Two gearmotors drive a scrubbing roller, one from each end. Each needs an adapter between its face and the head's end plate; we make 300 a year.

On the motor side there are three M6 threads on a 51 mm circle round a 12 mm shaft. The end plate has a 70 mm opening and eight M4 threads on a 100 mm circle, 45° apart; above and below the shaft its edge is rounded to 58 mm radius about the shaft, and to front and rear it runs on further. An 18 mm plain bush with a thin flange also sits round the shaft.

On the roller's side, a hub flange of 54 mm diameter turns only 2 mm from your part's face. The motor gives 2.5 Nm, 8 at peak. Spray gets everywhere.

The hub flange turns 2 mm away and reaches out to 27 mm radius, while the motor's screws sit at 25.5 mm. An ordinary M6 head, 3.3 mm high or more, would rub, so the three M6 screws are countersunk. Their cones are 13.5 mm wide and about 3.5 mm deep, so in a 5 mm disc 1.5 mm of straight hole remains under each head.

Torque is no problem: 8 Nm at 25.5 mm radius is about 105 N on each of the three screws.

The disc is 116 mm across and ends flush with the end plate's rounded edge above and below. Four 4.5 mm holes on the 100 mm circle use every second thread of the plate, so the motor can be turned in steps of 45° to suit its lead. The centre hole is 18.2 mm for the bush.

A laser cuts the outline from 6061 plate. Holes and countersinks are then drilled in a jig, and the disc is tumbled and anodised.

CAD program (build123d, mm):

```python
"""Motor disc."""

from functools import cache
from math import cos, radians, sin
from build123d import *

CLEAR = {3: 3.2, 4: 4.5, 5: 5.5, 6: 6.6, 8: 9}
COUNTERSINK = 13.5
MOTOR_BOLT_R = 25.5
MOTOR_BOLT_ANGLES = (30, 150, 270)
END_R = 58
DISC_T = 5
DISC_BOLT_R = 50
THRUST_D = 18


def polar(r, angle):
    return r * cos(radians(angle)), r * sin(radians(angle))


def circles(groups, plane=Plane.XY):
    """A hole pattern: (diameter, centres) for each size."""
    with BuildSketch(plane) as pattern:
        for d, centres in groups:
            with Locations(*centres):
                Circle(d / 2)
    return pattern.sketch


UP = (Align.CENTER, Align.CENTER, Align.MIN)
MOTOR_BOLTS = [polar(MOTOR_BOLT_R, a) for a in MOTOR_BOLT_ANGLES]
DISC_BOLTS = [polar(DISC_BOLT_R, 90 * k) for k in range(4)]


@cache
def make_motor_disc():
    with BuildPart() as disc:
        Cylinder(END_R, DISC_T, align=UP)
        extrude(circles([(CLEAR[4], DISC_BOLTS), (THRUST_D + 0.2, [(0, 0)])]), DISC_T, mode=Mode.SUBTRACT)
        with Locations(*[(x, y, DISC_T) for x, y in MOTOR_BOLTS]):
            CounterSinkHole(CLEAR[6] / 2, COUNTERSINK / 2, counter_sink_angle=90)
    return disc.part


result = make_motor_disc()
```
